This gear drives a hollow shaft that tilts a robot's wrist, and it also links two bearings. Distances are forward from the motor plate. The motor's pinion has 12 teeth of module 1, shifted by +0.4, 50 mm away, from 33 to 45 mm. The 20 mm shaft is in the arm first, ends at 43 mm and has two flats 16.98 mm apart, which run from there to 66 mm. A second, inner shaft comes through the middle, on a bearing 30 mm outside and 7 mm wide at 34 to 41 mm. Another bearing, 30 mm bore and 7 mm wide, sits at 58 to 65 mm and supports this gear. The housing leaves 66 mm radius. Peak torque is 31 N m at up to 680 rpm, in grease. Annual quantity 1,000.

Two times 50 mm less the pinion's 12 teeth leaves 88 teeth. They are shifted by -0.4, 10 mm wide and 89.2 mm over the tips. The tooth load is 31 / 0.044 = 710 N.

The gear has to slide onto a shaft already in the arm, so it has no press fit. A slot of 17 × 20.02 mm is broached through the hub and fits the shaft's flats for 22 mm. At peak torque its edges see about 76 MPa, which the 16MnCr5 bears easily.

The front of the hub is a 30 mm journal with a 34 mm shoulder for the supporting bearing. It leaves 5 mm of wall at the ends of the slot, and 3.5 mm at its rounded corners. The back has a 30 mm seat, 7 mm deep, for the inner shaft's bearing, and a 26 mm relief behind it. The blank is turned, hobbed and case-hardened, with its bore masked so that it stays soft enough to cut. The slot is broached only after that, as hardening could take up its 0.02 mm of play. The journal and the rear seat are then ground to fit their bearings, and last the flanks, true to the journal.

The part in build123d (millimetres):

```python
"""Outer shaft gear."""

import math
from collections import namedtuple
from build123d import *

def polar(radius, angle, about=(0, 0)):
    return (about[0] + radius * math.cos(math.radians(angle)), about[1] + radius * math.sin(math.radians(angle)))


def oblong(u0, u1, v0, v1, r):
    return [(u1 - r, v0 + r, r), (u1 - r, v1 - r, r), (u0 + r, v1 - r, r), (u0 + r, v0 + r, r)]


Round = namedtuple("Round", "start outside inside", defaults=[()])
Cone = namedtuple("Cone", "d end")  # a step that slopes from the diameter before it
Teeth = namedtuple("Teeth", "module count shift start end")
Facing = namedtuple("Facing", "side level outline width")
Bore = namedtuple("Bore", "side level spots d depth cored fit over", defaults=[0, False, 0])
Tap = namedtuple("Tap", "side level spots d depth")
Slot = namedtuple("Slot", "side level ends width depth")
Pocket = namedtuple("Pocket", "side level outline depth")
Notch = namedtuple("Notch", "side level angles depth waist reach")  # 60 degrees wide at the waist, with flanks of 45 degrees
Groove = namedtuple("Groove", "side level at d width depth")
Tang = namedtuple("Tang", "d flats start end runout", defaults=[5])


def tip(teeth):
    return teeth.module * (teeth.count + 2 + 2 * teeth.shift)


def centres(a, b):
    return a.module * (a.count + b.count) / 2


FOREARM = 755
STOCK = 3
LEAD_IN = 0.5
SHIFT = 0.4
BACKLASH = 0.015
PITCH = {3: 0.5, 4: 0.7, 5: 0.8, 6: 1, 8: 1.25, 10: 1}  # thread pitch by diameter; M10 has a fine thread
TUBE_TEETH = Teeth(1.5, 80, -SHIFT, 58, 80)
GEAR_5_TEETH = Teeth(1, 88, -SHIFT, 34, 44)
GEAR_5 = Round(GEAR_5_TEETH.start, [(tip(GEAR_5_TEETH), GEAR_5_TEETH.end), (40, 50), (34, TUBE_TEETH.start), (30, 65)], [(30, 41), (26, 43), (16.5, 65)])
TILT_TEETH = Teeth(1.5, 80, 0, 52.5, 60.5)
CROSS_TEETH = Teeth(1.5, 40, 0, 52.5, 60.5)
CROSS_X = -centres(TILT_TEETH, CROSS_TEETH)
SHAFT_5 = (20, 13, 43, FOREARM + CROSS_X - 42)
TANG_PLAY = 0.02
TANG_5 = Tang(20, 17, SHAFT_5[2], 66)
PLANES = {"X": Plane.YZ, "Y": Plane.XZ, "Z": Plane.XY}
SENSE = {"X": 1, "Y": -1, "Z": 1}


def spot(axis, level, at):
    return PLANES[axis].from_local_coords((*at, level * SENSE[axis]))


def outward(side):
    return spot(side[1], int(side[0] + "1"), (0, 0))


def belt(circles):
    """For each circle of an outline: centre, radius, the angle at which the belt meets it, and how far it wraps."""
    leaves = [math.degrees(math.atan2(b[1] - a[1], b[0] - a[0]) - math.acos((a[2] - b[2]) / math.dist(a[:2], b[:2]))) for a, b in zip(circles, circles[1:] + circles[:1])]
    return [(c[:2], c[2], meets, (goes - meets) % 360 if c[2] > 0 else -((meets - goes) % 360)) for c, meets, goes in zip(circles, leaves[-1:] + leaves, leaves)]


def outline(circles, grow=0):
    arcs = [[polar(r + grow, meets + wrap * k / 2, at) for k in range(3)] for at, r, meets, wrap in belt(circles)]
    return Face(Wire([edge for arc, after in zip(arcs, arcs[1:] + arcs[:1]) for edge in (Edge.make_three_point_arc(*arc), Edge.make_line(arc[2], after[0]))]))


def rounded_path(points):
    """Lines through points (u, v) or (u, v, radius of that corner)."""
    edges, here = [], Vector(points[0][:2])
    for before, corner, after in zip(points, points[1:], [*points[2:], None]):
        at = Vector(corner[:2])
        if len(corner) == 2:
            edges.append(Edge.make_line(here, at))
            here = at
            continue
        back, on = (Vector(before[:2]) - at).normalized(), (Vector(after[:2]) - at).normalized()
        half = math.acos(back.dot(on)) / 2
        leg = corner[2] / math.tan(half)
        edges += [Edge.make_line(here, at + back * leg), Edge.make_three_point_arc(at + back * leg, at + (back + on).normalized() * corner[2] * (1 / math.sin(half) - 1), at + on * leg)]
        here = at + on * leg
    return edges


def swept(axis, circles, profile):
    """A drafted body: a profile of (offset, level, corner radius) led round an outline."""
    profile = [(p[0], p[1] * SENSE[axis], *p[2:]) for p in profile]
    edges, rim = rounded_path(profile), belt(circles)
    path = [e for k, e in enumerate(edges) if 0 < k < len(edges) - 1 or abs((e @ 0).Y - (e @ 1).Y) > 1e-6]
    faces = [outline(circles, p.X).translate((0, 0, p.Y)) for p in (path[0] @ 0, path[-1] @ 1)]
    for (at, r, meets, wrap), (next_at, next_r, leaves, _) in zip(rim, rim[1:] + rim[:1]):
        first, last = (Plane(polar(r, a, at), polar(1, a), polar(1, a - 90)) for a in (meets, leaves))
        faces += [Face.revolve(first * edge, abs(wrap), Axis((*at, 0), (0, 0, wrap))) for edge in path]
        faces += [Face.extrude(last * edge, Vector(polar(next_r, leaves, next_at)) - last.origin) for edge in path]
    return PLANES[axis] * Solid(Shell(faces))


def revolved(axis, section, at=(0, 0)):
    """A closed section of (radius, level, corner radius) turned about an axis."""
    section = [(p[0], p[1] * SENSE[axis], *p[2:]) for p in section]
    return PLANES[axis] * (Pos(*at) * Solid.revolve(Plane.XZ * Face(Wire(rounded_path([*section, section[0]]))), 360, Axis.Z))


def boss(axis, at, *profile):
    return revolved(axis, [(0, profile[0][1]), *profile, (0, profile[-1][1])], at)


def barrel(axis, at, d, start, end):
    return boss(axis, at, (d / 2, start), (d / 2, end))


def prism(axis, circles, start, end, grow=0):
    return swept(axis, circles, [(grow, start), (grow, end)])


def pilot_depth(cut):
    """How deep the drill goes before a tap or reamer."""
    return cut.depth + (2 * PITCH[cut.d] if isinstance(cut, Tap) else 1 if cut.ream else 0)


def pilot_size(cut):
    return round(cut.d - (PITCH[cut.d] if isinstance(cut, Tap) else 0.2 if cut.ream else 0), 1)


def notch_corners(cut, angle, inset):
    apex = polar(2 * inset, angle)
    return [polar(cut.reach - 2 * inset, angle - 30, apex), apex, polar(cut.reach - 2 * inset, angle + 30, apex)]


def machine(cuts):
    """Takes machined faces, seats and holes from the part that is being built."""
    for cut in cuts:
        if isinstance(cut, Tang):
            with Locations(*[(0, s * (cut.flats + cut.d - TANG_PLAY) / 2, cut.start) for s in (1, -1)]):
                Box(cut.d, cut.d, 2 * abs(cut.end - cut.start), mode=Mode.SUBTRACT)
            if cut.runout:
                add([barrel("X", (s * ((cut.flats - TANG_PLAY) / 2 + cut.runout), cut.end), 2 * cut.runout, -cut.d, cut.d) for s in (1, -1)], mode=Mode.SUBTRACT)
            continue
        axis, up = cut.side[1], int(cut.side[0] + "1")
        if isinstance(cut, Facing):
            band = outline(cut.outline, 2)
            if 0 < cut.width < min(r for _, _, r in cut.outline):
                band = Face(band.outer_wire(), [outline(cut.outline, -cut.width).outer_wire()])
            extrude(PLANES[axis].offset(cut.level * SENSE[axis]) * band, STOCK + 1, outward(cut.side), mode=Mode.SUBTRACT)
            continue
        if isinstance(cut, Slot):
            add(prism(axis, [(*at, cut.width / 2) for at in cut.ends], cut.level + up, cut.level - up * cut.depth), mode=Mode.SUBTRACT)
            continue
        if isinstance(cut, Pocket):
            add(prism(axis, cut.outline, cut.level + up, cut.level - up * cut.depth), mode=Mode.SUBTRACT)
            continue
        if isinstance(cut, Notch):
            add([Solid.make_loft([Wire.make_polygon([(*at, z) for at in notch_corners(cut, angle, cut.waist - z)]) for z in (cut.level - cut.depth, cut.level + 0.5)], True) for angle in cut.angles], mode=Mode.SUBTRACT)
            continue
        r = cut.d / 2
        if isinstance(cut, Groove):
            add(revolved(axis, [(r + u * cut.width / 2, cut.level + up * v) for u, v in ((-1, 1), (1, 1), (1, -cut.depth), (-1, -cut.depth))], cut.at), mode=Mode.SUBTRACT)
            continue
        if isinstance(cut, Bore):
            mouth = [(r + LEAD_IN, cut.over + 0.5), (r + LEAD_IN, 0), (r, -LEAD_IN)] if cut.fit else [(r, cut.over + 0.5)]
            section = [(0, cut.over + 0.5), *mouth, (r, -cut.depth), (0, -cut.depth)]
        else:
            core, deep = pilot_size(cut) / 2, pilot_depth(cut)
            section = [(0, 0.5), (r, 0.5), (r, -cut.depth), *([(core, -cut.depth), (core, -deep)] if core < r else []), (0, -deep - 0.6 * core)]
        add([revolved(axis, [(u, cut.level + up * v) for u, v in section], at) for at in cut.spots], mode=Mode.SUBTRACT)


def tang_socket(tang):
    return oblong(-(tang.d + TANG_PLAY) / 2, (tang.d + TANG_PLAY) / 2, -tang.flats / 2, tang.flats / 2, tang.d / 5)


def contour(start, steps):
    begins = [start, *(s[1] for s in steps)]
    return list(dict.fromkeys((step[0], z) for step, begin in zip(steps, begins) for z in (begin, step[1])[isinstance(step, Cone):]))


def broken(outside, inside):
    """The two contours (diameter, z) of a turned piece, with a lead-in on every square outside corner."""
    loop, sides = [*outside, *inside[::-1]], ([], [])
    for k, (d, z) in enumerate(loop):
        back, on = (Vector((p[0] - d) / 2, p[1] - z) for p in (loop[k - 1], loop[(k + 1) % len(loop)]))
        size = min(LEAD_IN, 0.4 * back.length, 0.4 * on.length)
        square = d > 0 and on.normalized().cross(back.normalized()).Z > 0.999
        sides[k >= len(outside)].extend([(round(d + 2 * v.X * size / v.length, 3), round(z + v.Y * size / v.length, 3)) for v in (back, on)] if square else [(d, z)])
    return sides[0], sides[1][::-1]


def contours(sizes):
    return contour(sizes.start, sizes.outside), contour(sizes.start, sizes.inside or [(0, sizes.outside[-1][1])])


def tooth_gap(module, count, shift=0):
    """The room between two involute teeth of 20 degrees, lying on +x."""
    pitch, pressure = module * count / 2, math.radians(20)
    base, root, top = pitch * math.cos(pressure), pitch + module * (shift - 1.25), pitch + module * (shift + 1.04)
    involute = lambda a: math.tan(a) - a
    half = lambda r: math.degrees((math.pi / 2 - 2 * shift * math.tan(pressure) + BACKLASH / module) / count - involute(pressure) + involute(math.acos(min(base / r, 1))))
    low = max(base, root)
    flanks = [[polar(r, s * half(r)) for r in (low + (top - low) * (k / 4) ** 1.5 for k in range(5))] for s in (-1, 1)]
    feet = [polar(root, s * half(low)) for s in (-1, 1)]
    curves = [Edge.make_spline([Vector(p) for p in f]) if count < 30 else Edge.make_three_point_arc(f[0], f[2], f[4]) for f in flanks]
    radial = [Edge.make_line(foot, f[0]) for foot, f in zip(feet, flanks) if root < base]
    return Wire([*curves, *radial, Edge.make_line(*feet), Edge.make_three_point_arc(flanks[0][-1], (top + 0.3 * module, 0), flanks[1][-1])])


def turned(outside, inside, cuts=(), teeth=None):
    """A turned piece along z, with its holes and its teeth; a tooth lies on +x."""
    outside, inside = broken(outside, inside)
    with BuildPart() as piece:
        with BuildSketch(Plane.XZ):
            Polygon(*[(d / 2, z) for d, z in outside + inside[::-1]], align=None)
        revolve(axis=Axis.Z)
        machine(cuts)
        if teeth:
            gap = Solid.extrude(Face(tooth_gap(*teeth[:3])).translate((0, 0, teeth.start - 0.5)), (0, 0, teeth.end - teeth.start + 1))
            with PolarLocations(0, teeth.count, 180 / teeth.count):
                add(gap, mode=Mode.SUBTRACT)
    return piece.part


gear = turned(*contours(GEAR_5), teeth=GEAR_5_TEETH)
tang = TANG_5

with BuildPart() as piece:
    add(gear)
    add(prism("Z", tang_socket(tang), tang.start - 1, tang.end + 1), mode=Mode.SUBTRACT)

result = piece.part
```
